- Takes the drive from a small motor to the first gear of a sweeping brush.
- Runs at about 4,700 rpm with up to 5 mN m, in either direction.
- Datum: the motor's front face.
- Shaft: 2 mm steel, ending at 5.8 mm. A straight knurl from 2.3 to 5.5 mm makes it 2.03 mm thick.
- Mating gear: nylon, 56 teeth, module 0.5, 20°, profile shift −0.35. Its axis is 16.5 mm away and its teeth lie between 2.8 and 5.3 mm.
- The motor's boss ends at 2 mm. Another gear turns on the same axis from 6.1 mm.
- The pinion is fitted first, then motor and pinion go together through a 6.55 mm hole in the gear case.
- 400,000 a year.

The 16.5 mm centre distance fixes 10 teeth at module 0.5. So few teeth would be badly undercut, so I shift the profile by +0.35, which removes most of the undercut and matches the wheel. The tip circle becomes 6.35 mm and still passes the 6.55 mm hole with 0.1 mm all round.

The root circle is 4.1 mm, which leaves 1.05 mm of metal over the bore. A plastic pinion that thin would relax on the shaft and slip. Free-cutting brass holds its grip, so the blank is turned and reamed from bar, then hobbed. The 2.00 mm bore presses on to the 2.03 mm knurl; no key or glue is needed.

At 5 mN m the tooth force is only 5 / 2.5 = 2 N, so strength is not the issue. The length of 3.5 mm, from 2.3 to 5.8 mm, covers the wheel's face by 0.5 mm at each end and stays 0.3 mm clear of both the boss and the gear beyond.

CAD program (CadQuery, mm):

```python
"""Side pinion. z = 0 is its end toward the motor, 2.3 mm in front of the motor's face."""

import math
import cadquery as cq

SIDE_PINION = (0.5, 10, 0.35)
BACKLASH = 0.06
PINION_L = 3.5
SIDE_SHAFT_D = 2


def polar(r, angle):
    return r * math.cos(math.radians(angle)), r * math.sin(math.radians(angle))


def teeth(module, count, shift):
    """An involute spur gear of 20 degrees, with a tooth on +x."""
    pressure = math.radians(20)
    pitch = module * count / 2
    base, tip, root = pitch * math.cos(pressure), pitch + module * (1 + shift), pitch - module * (1.25 - shift)

    def involute(r):
        a = math.acos(min(base / r, 1))
        return math.tan(a) - a

    def half(r):
        return math.degrees(
            (math.pi / 2 + 2 * shift * math.tan(pressure) - BACKLASH / module) / count + involute(pitch) - involute(r)
        )

    middle = (base + tip) / 2
    plan = cq.Workplane("XY").moveTo(*polar(base, -half(base)))
    for k in range(count):
        angle = 360 * k / count
        following = angle + 360 / count
        plan = (
            plan.threePointArc(polar(middle, angle - half(middle)), polar(tip, angle - half(tip)))
            .lineTo(*polar(tip, angle + half(tip)))
            .threePointArc(polar(middle, angle + half(middle)), polar(base, angle + half(base)))
            .lineTo(*polar(root, angle + half(root)))
            .lineTo(*polar(root, following - half(root)))
        )
        if k < count - 1:
            plan = plan.lineTo(*polar(base, following - half(base)))
    return plan.close()


gear = SIDE_PINION
bore = SIDE_SHAFT_D

wheel = teeth(*gear).extrude(PINION_L).faces(">Z").workplane(origin=(0, 0, PINION_L)).hole(bore)

result = wheel
```
